- Holds the motor end of a suction blower in a cleaning robot, and keeps its hum out of the housing.
- Datum: the motor's end face. The motor's neck is 28 mm across and 12 mm long, back to the fan casing.
- Cradle: a plastic rib with a U of 16 mm radius, from 2.2 to 4.0 mm back from the datum. A rib on the cover closes it from above, with the same radius, from 1.8 to 4.2 mm.
- An end wall, as high as the axis, stands about 2 mm beyond the datum.
- The motor's leads come out of its end face, 6 mm off the axis.
- The blower weighs 130 g and turns at 32,000 rpm; the other end has its own mount. Parcel drops push it in every direction.
- The motor gets warm. Fitted by hand, before the blower is lowered into its cradle.
- 60,000 a year.

The buffer has to separate motor and plastic both round the neck and at the end, so it is a cap: a sleeve 6 mm long with a 2 mm end flange.

Silicone stays soft on a warm motor and lasts. It is pressed in a simple open mould, since the shape has no undercut.

The bore is 27.3 mm on a 28 mm neck. That 2.6% of stretch holds it in place while the blower is lowered in. Outside it is 32.1 mm before stretching, so the 32 mm cradle squeezes it lightly and the motor can't rattle.

The sleeve passes well beyond both ribs and leaves 6 mm free before the fan casing. The flange fills the 2 mm to the end wall, so it cushions a push along the axis. Its 20 mm opening lets the leads out and some heat with them.

The part in CadQuery (millimetres):

```python
"""Blower buffer."""

import cadquery as cq

FAN_MOTOR_R = 14
RUBBER = 2

r = FAN_MOTOR_R
buffer = (
    cq.Workplane("XZ")
    .polyline(
        [
            (r - 0.35, -6),
            (r + RUBBER + 0.05, -6),
            (r + RUBBER + 0.05, RUBBER),
            (r - 4, RUBBER),
            (r - 4, 0),
            (r - 0.35, 0),
        ]
    )
    .close()
    .revolve(360, (0, 0, 0), (0, 1, 0))
)

result = buffer
```
